A lifting mast has two uprights of 100 mm square steel tube on a steel foot plate, 260 mm long in x and 450 mm wide. An arm on the mast tips it along x with up to 1,700 N m, shared by both uprights. I want each upright braced where it meets the plate.

Measured from the plate's centre, an upright covers x −112 to −12, and its outer face lies at y 185. That face is free for the brace. M10 screw heads, 16 mm across, sit on the plate at y 208, x −110, 0 and 110, and must stay reachable from above. Everything is painted after welding. Four hundred a year, two to each mast.

The upright meets its plate over only 100 mm, while the tipping acts along x. A flat brace on the outer face spreads that over 250 mm, almost the plate's full length.

It is laser-cut from 6 mm S235, the same steel as its neighbours, and welded to both. Lying flat against the tube, it takes y 185 to 191 and leaves 9 mm to the screw heads.

The outline rises 300 mm and narrows to 60 mm, so 20 mm of tube face stays free on each side at the top for the weld. Ends 20 mm high avoid feather edges at the plate, and the upper corners are rounded by 5 mm.

If one brace took its upright's whole 850 N m, its base would see 850,000/(6 × 250²/6) = 14 MPa. So 6 mm is ample.

The part in build123d (millimetres):

```python
"""Gusset. Drawn lying flat: x runs from the plate's centre, y up from the plate's top, and z through the thickness."""

from build123d import *

AXIS_X = 935  # middle of the column that the mast lifts; PAD_X is the plate's centre
PAD_X = 770
UPRIGHT = 100
BED_T = 17
GUSSET_T, GUSSET_H, GUSSET_L = 6, 300, 250
BLOCK_H = 45
COLUMN = 200
CARRIAGE_T = 15
CARRIAGE_X = AXIS_X - COLUMN / 2 - CARRIAGE_T
RAIL_X = CARRIAGE_X - BLOCK_H  # where the mast's guide rails are seated
UPRIGHT_X = RAIL_X - BED_T - UPRIGHT / 2


def outline(points, plane=Plane.XY):
    """A closed sketch. A third number at a corner is its chamfer, or its radius if negative."""
    with BuildSketch() as sketch:
        Polygon(*[p[:2] for p in points], align=None)
        for u, v, size in [p for p in points if len(p) > 2 and p[2]]:
            corner = sketch.vertices().sort_by_distance((u, v, 0))[0]
            chamfer(corner, size) if size > 0 else fillet(corner, -size)
    face = sketch.sketch.face()
    return plane * (face if face.normal_at().Z > 0 else -face)


x0, x1 = UPRIGHT_X - 30 - PAD_X, UPRIGHT_X + 30 - PAD_X
with BuildPart() as gusset:
    extrude(outline([(-GUSSET_L / 2, 0), (GUSSET_L / 2, 0), (GUSSET_L / 2, 20, -5), (x1, GUSSET_H, -5), (x0, GUSSET_H, -5), (-GUSSET_L / 2, 20, -5)]), GUSSET_T)

result = gusset.part
```
